On the control module of a toy rover sits a small speaker, 17 mm across and 8 mm high, soldered to a 1.6 mm circuit board. It faces up and needs a cover that lets the sound out and keeps fingers off the cone.

From the speaker's centre, the board has two 1.4 mm holes on a diagonal, at (8.2, 8.2) and (-8.2, -8.2) mm. The cover is fixed there at the factory for good, and the underside of the board is free for that. Module connectors stand on the same board, the nearest 13.8 mm to one side of the centre, so stay well inside that distance. Children will press on the cover when they push the module into its base. 50,000 a year, indoors.

A child pressing the module home will use this cover as a button, so it is a closed box that stands on the board all round and keeps off the speaker. It is 22 mm across and 11 mm high, with 1.5 mm walls and a 2 mm roof. That leaves nearly 1 mm round the speaker and 1 mm above it.

The plan is an octagon with 4.5 mm corners. The two studs stand in the middle of the wall on opposite corners, where the board's holes are. They are 1.25 mm thick, pass through the board and are melted into 2 mm heads below it, so there are no screws or clips.

Three rings of 1.2 mm slots and a 2 mm centre hole let the sound out. Two crossed bars, 3 mm wide, tie the rings together and have to bear a thumb. A child can push with about 50 N; spread over 12 mm of the grille, that bends each of the bars' four arms with about 40 N mm at its outer end. In a section of 1.2 x 1.5 mm, as wide as the slots and as thick as the walls, this makes 90 MPa, and ABS yields near 40 MPa. Bars 3 mm wide in a 2 mm roof bring the stress down to 20 MPa.

ABS moulds and stakes well. The mould parts at the rim, walls have 1 degree of draft, and ribs in the cavity form the grille without slides.

CAD program (build123d, mm):

```python
"""Speaker cover."""

import math
from build123d import *

DRAFT = 1
BOARD_T = 1.6
GRILLE_W, GRILLE_CORNER, GRILLE_H, GRILLE_WALL, GRILLE_PIN = 22, 4.5, 11, 1.5, 1.4
GRILLE_ROOF, GRILLE_BAR = 2, 3   # the crossed bars bear a child's thumb
STUD_PLAY = 0.15
STAKE_D = 1.6
GRILLE_PINS = [(s * (GRILLE_W - GRILLE_CORNER - GRILLE_WALL * math.sqrt(0.5)) / 2,) * 2 for s in (-1, 1)]


def anticlockwise(points):
    area = sum(a[0] * b[1] - a[1] * b[0] for a, b in zip(points, [*points[1:], points[0]]))
    return list(points) if area > 0 else list(points)[::-1]


def turned(profile):
    """A half section (r, z) to revolve about z."""
    with BuildSketch(Plane.XZ) as section:
        Polygon(*anticlockwise(profile), align=None)
    return section.sketch


def stud(hole, grip, staked):
    """A stud that hangs from z = 0 through a hole: as moulded, or with its tail melted into a head."""
    r = (hole - STUD_PLAY) / 2
    tail, tip = 3.2 * r, 0.94 * r
    head = tail * (r * r + r * tip + tip * tip) / 3 / (STAKE_D * r) ** 2
    end = [(STAKE_D * r, -grip), (STAKE_D * r, -grip - head), (0, -grip - head)] if staked else [(tip, -grip - tail), (0, -grip - tail)]
    with BuildPart() as pin:
        revolve(turned([(0, 0), (r, 0), (r, -grip), *end]), Axis.Z)
    return pin.part


def octagon(across, corner):
    with BuildSketch() as section:
        Rectangle(across, across)
        chamfer(section.vertices(), corner)
        fillet(section.vertices(), 2)
    return section.sketch


staked = True

pin = stud(GRILLE_PIN, BOARD_T, staked)
with BuildPart() as cover:
    extrude(octagon(GRILLE_W, GRILLE_CORNER), GRILLE_H, taper=DRAFT)
    chamfer(cover.edges().group_by(Axis.Z)[-1], 0.7)
    extrude(octagon(GRILLE_W - 2 * GRILLE_WALL, GRILLE_CORNER - 0.9), GRILLE_H - GRILLE_ROOF, taper=DRAFT, mode=Mode.SUBTRACT)
    with BuildSketch(Plane.XY.offset(GRILLE_H)):
        for r, mode in zip((8.4, 7.2, 6, 4.8, 3.6, 2.4), (Mode.ADD, Mode.SUBTRACT) * 3):
            Circle(r, mode=mode)
        for turn in (0, 90):
            Rectangle(GRILLE_W, GRILLE_BAR, rotation=turn, mode=Mode.SUBTRACT)
        Circle(1)
    extrude(amount=-GRILLE_ROOF, mode=Mode.SUBTRACT)
    with Locations(*GRILLE_PINS):
        add(pin)

result = cover.part
```
